An 11-inch tablet, 275 × 185 × 16 mm and 0.8 kg, is the control panel of a welding cart and must stand on the flat 1.5 mm steel top of its cabinet, leaning back 19° from upright with its lower edge 4 mm above the top. Its back has four M4 threads on a 75 mm square, centred 92.5 mm up from that edge. Behind the edge a strip 180 mm wide and 120 mm deep is free on the cabinet's top, which can be reached from below for nuts. Gloved operators push the tablet's upper edge with up to 100 N; the yearly need is 200.

One plate with one bend can hold the tablet and stand on the cabinet. I cut it from 3 mm S235 and fold the foot back by 109°, so it lies under the leaning tablet and works against its weight.

The foot is 176 × 95 mm with four 5.5 mm holes on 152 × 62 mm. The back is as wide as the foot at the bend, then narrows to 130 mm. The foot's screws sit 76 mm from the middle, outside the back's 65 mm, so a key reaches them from above.

At the start of the narrow part, 100 N on the tablet's upper edge has a lever of 145 mm. That gives 14.5 N m on 130 × 3² / 6 = 195 mm³, or 74 MPa, well under the steel's yield. The back ends 145 mm up, hidden behind the tablet. Edges are tumbled, then powder coated.

CAD program (build123d, mm):

```python
"""Tablet stand, drawn with its back lying flat: y runs up the tablet from the middle of its lower edge, the tablet's back lies on z = 3, and the foot folds toward -z."""

import math
from types import SimpleNamespace
from build123d import *

CLEAR = {2: 2.4, 2.5: 2.9, 3: 3.4, 4: 4.5, 5: 5.5, 6: 6.6, 8: 9, 10: 11}
BEND_R = 1.5
CABINET_TOP = 665
TABLET, TABLET_TILT, TABLET_AT, VESA = (275, 185, 16), 19, (156, 186, CABINET_TOP + 4), 75
STAND_T, STAND_W, STAND_H, STAND_FOOT, STAND_HOLES = 3, 130, 145, (176, 95), (152, 62)
X = Vector(1, 0, 0)
Z = Vector(0, 0, 1)


def frame(origin, x, z):
    return Location(Plane(origin, x_dir=x, z_dir=z))


def grid(across, z=0):
    return [(i * across[0] / 2, j * across[1] / 2, z) for i, j in ((-1, -1), (1, -1), (1, 1), (-1, 1))]


def broken(corners):
    """A closed outline with its corners broken: a third number is a chamfer, or a radius if negative. Gives each point with the middle of the arc that leads to it, or None."""
    out = []
    for before, (u, v, *size), after in zip(corners[-1:] + corners[:-1], corners, corners[1:] + corners[:1]):
        here = Vector(u, v)
        if not size or not size[0]:
            out.append((here, None))
            continue
        a, b = (Vector(*before[:2]) - here).normalized(), (Vector(*after[:2]) - here).normalized()
        half = math.radians(a.get_angle(b)) / 2
        leg = size[0] if size[0] > 0 else -size[0] / math.tan(half)
        middle = None if size[0] > 0 else here + (a + b).normalized() * -size[0] * (1 / math.sin(half) - 1)
        out += [(here + a * leg, None), (here + b * leg, middle)]
    return out


def outline(corners, plane=Plane.XZ):
    """The sketch inside those corners; on XZ it is the bend's section, along its edge and through the sheet."""
    points = broken(list(corners))
    edges = [Edge.make_line(p, q) if m is None else Edge.make_three_point_arc(p, m, q) for (p, _), (q, m) in zip(points[-1:] + points, points) if (p - q).length > 1e-6]
    face = Face(Wire(edges))
    return plane * (face if face.normal_at().Z > 0 else -face)


def flat(corners, holes=()):
    """A sheet's face on XY with round holes (x, y, d)."""
    with BuildSketch() as sketch:
        add(outline(corners, Plane.XY))
        for x, y, d in holes:
            with Locations((x, y)):
                Circle(d / 2, mode=Mode.SUBTRACT)
    return sketch.sketch


def oblong(x0, x1, y0, y1, r=0):
    return [(x0, y0, -r), (x1, y0, -r), (x1, y1, -r), (x0, y1, -r)]


def sheet(t, base, flanges=(), r=BEND_R):
    """Sheet work: the face that stays flat, and flanges (start, end, angle, face). A flange lies left of its edge and folds up by a positive angle; its face has x along the edge."""
    return SimpleNamespace(t=t, r=r, base=base, flanges=flanges)


def holes(points, d, at=(0, 0)):
    return [(at[0] + p[0], at[1] + p[1], d) for p in points]


STAND = Pos(TABLET_AT) * Rot(90 - TABLET_TILT, 0, 0)  # the tablet's back, from the middle of its lower edge
STAND_BEND = 90 + TABLET_TILT
STAND_EDGE = (CABINET_TOP + 2 * STAND_T - (STAND * Pos(0, 0, -2 * STAND_T)).position.Z) / math.cos(math.radians(TABLET_TILT))  # where its bend begins; the bend's radius is one thickness


def stand_sheet():
    """The back narrows over the foot, so that a key reaches the foot's screws."""
    wide, long = STAND_FOOT
    side = [(wide / 2, STAND_EDGE), (wide / 2, STAND_EDGE + 16, -5), (STAND_W / 2, STAND_EDGE + 36, -10), (STAND_W / 2, STAND_H, -10)]
    back = flat(side + [(-x, *rest) for x, *rest in side[::-1]], holes(grid((VESA, VESA)), CLEAR[4], (0, TABLET[1] / 2)))
    foot = flat([(0, 0), (wide, 0), (wide, long, -10), (0, long, -10)], holes(grid(STAND_HOLES), CLEAR[5], (wide / 2, long / 2)))
    return sheet(STAND_T, back, [((wide / 2, STAND_EDGE), (-wide / 2, STAND_EDGE), -STAND_BEND, foot)], STAND_T)


work = stand_sheet()

with BuildPart() as piece:
    extrude(work.base, work.t, dir=Z)
    for start, end, angle, face in work.flanges:
        along = Vector(*end) - Vector(*start)
        edge = frame(Vector(*start), along.normalized(), Z)
        hinge = Axis((0, 0, work.t + work.r if angle > 0 else -work.r), X if angle > 0 else -X)
        add(edge * Solid.revolve(outline(oblong(0, along.length, 0, work.t)), abs(angle), hinge))
        add(edge * Solid.extrude(face.face(), Z * work.t).rotate(hinge, abs(angle)))

result = piece.part
```
